- Joins a hand dispenser to its reagent bottle. It stays on the instrument when bottles are changed.
- Datum: the bottle's rim, on the neck's axis.
- Below: GL45 neck, 45 mm thread, pitch 4, 12 mm long. The rim must seal before the thread runs out. Under it a bead slopes out from 42 mm across, 23 mm below the rim, to 48.4 mm across, 24.5 mm below it.
- Above: the instrument's base, with its flat face 3 mm above the rim and a threaded hole, 30 mm, pitch 3, 16 mm deep.
- Through the middle: an 8 mm intake tube on the axis, and a 5.8 mm return spout 8.2 mm off it, ending 16 mm above the rim. Air must pass too.
- Tightened by hand to 2 N m; takes a 100 N push from above.
- Vapour and drips of acids and ethanol; steam at 121 °C.
- 5,000 a year.

Two threads, a sealing face and a clear way through can all be one moulding. Polypropylene stands the vapours and the steam, and I leave it unpigmented because returned liquid may touch it. The core for the GL45 thread unscrews.

The 3 mm top is both the ceiling that the rim seals on and the deck that the base clamps on. The upper threaded neck stands 15.5 mm above that deck. The base's hole is 16 mm deep, so the faces meet with 0.5 mm to spare.

The spout reaches 8.2 + 2.9 = 11.1 mm from the axis. A 23 mm bore clears it and leaves 3.5 mm of wall to the outside of the 30 mm thread. Air passes beside the tube.

The skirt ends 23 mm below the rim and clears the slope of the bottle's bead by about 0.8 mm. The grip is 50.8 mm across with 48 shallow grooves for wet fingers.

CAD program (CadQuery, mm):

```python
"""Adapter."""

from math import cos, radians, tan
import cadquery as cq

GL45 = 45
GL45_L = 12
CAP_D, CAP_SKIRT, CAP_TOP, CAP_GRIP, CAP_RIBS = 50.8, 23, 3, 8, 48
MOUNT_D = 30
MOUNT_L = 16
MOUNT_BORE = 23


def flutes(count, r, z, length, taper, d, depth):
    """Round grooves up a cone that narrows by taper from radius r at height z."""
    lean = radians(taper)
    groove = cq.Solid.makeCylinder(d / 2, length / cos(lean), cq.Vector(0, 0, z), cq.Vector(-tan(lean), 0, 1))
    return cq.Workplane("XY").polarArray(r + d / 2 - depth, 180 / count, 360, count).eachpoint(groove)


def bottle_cap(hole):
    """GL45 cap with a ribbed grip; z = 0 is the bottle's rim."""
    r = CAP_D / 2
    return (
        cq.Workplane("XZ")
        .polyline([
            (hole / 2, 0),
            (GL45 / 2, 0),
            (GL45 / 2, -GL45_L),
            (GL45 / 2 + 0.2, -GL45_L - 0.3),
            (GL45 / 2 + 0.3, -CAP_SKIRT),
            (r - 0.45, -CAP_SKIRT),
            (r - 0.28, -CAP_GRIP),
            (r, -CAP_GRIP),
            (r - 0.2, CAP_TOP),
            (hole / 2, CAP_TOP),
        ])
        .close()
        .revolve(360, (0, 0), (0, 1))
        .faces(">Z")
        .edges(cq.selectors.RadiusNthSelector(-1))
        .fillet(0.8)
        .cut(flutes(CAP_RIBS, r, 1 - CAP_GRIP, CAP_GRIP + CAP_TOP, 1.1, 2, 0.28))
    )


top = CAP_TOP + MOUNT_L - 0.5
mount = (
    cq.Workplane("XZ")
    .polyline([
        (MOUNT_BORE / 2, CAP_TOP),
        (MOUNT_D / 2, CAP_TOP),
        (MOUNT_D / 2, top - 0.8),
        (MOUNT_D / 2 - 0.8, top),
        (MOUNT_BORE / 2 + 0.15, top),
    ])
    .close()
    .revolve(360, (0, 0), (0, 1))
)

result = bottle_cap(MOUNT_BORE).union(mount)
```
